- Protects two motor leads, each 2.5 mm thick, between the base and the head unit of a floor-standing machine. It is in plain view beside the main column.
- Heights from the floor of its lower seat:
  - seat 12.2 mm across, up to 1.5 mm
  - guide at least 12.3 mm across, from 1.5 to 47.5 mm
  - clamp with a 12.4 mm slot, from 333.5 to 367.5 mm
  - upper socket 12.3 mm across, mouth at 507.5 mm, roof at 513.5 mm
- Both ends open into 9.6 mm holes for the leads.
- The main column alone sets the upper unit's height, so this part may carry no weight.
- Indoors; 1,500 a year.

The seats call for a straight 12 mm tube. I take a standard aluminium one with a 1 mm wall and saw it to length.

The length matters most. Seat and roof are 513.5 mm apart. At 512.7 mm the tube has 0.8 mm of end play, so it cannot prop up the unit above it. Standing on its seat, it still reaches 5.2 mm into the upper socket and cannot drop out.

The 10 mm bore takes the two leads side by side with room to pull them through. It is also wider than the 9.6 mm holes at both ends. The leads therefore bend over the moulded edges of those holes and not over the tube's sawn ones. The neighbours hold it sideways, so it needs no holes or threads.

The part in CadQuery (millimetres):

```python
"""Conduit."""

import cadquery as cq

CONDUIT_D = 12
CONDUIT_BORE = 10
BASE_TOP = 67
HOUSE_H = 218
END_PLAY = 0.8  # between seat and roof: the main column alone sets the upper unit's height
PAN_Z = 796
CONDUIT_TOP = 1

CONDUIT_FOOT = BASE_TOP + HOUSE_H - 1.5
CONDUIT_L = PAN_Z + CONDUIT_TOP - END_PLAY - CONDUIT_FOOT

result = (
    cq.Workplane("XY")
    .circle(CONDUIT_D / 2)
    .circle(CONDUIT_BORE / 2)
    .extrude(CONDUIT_L)
)
```
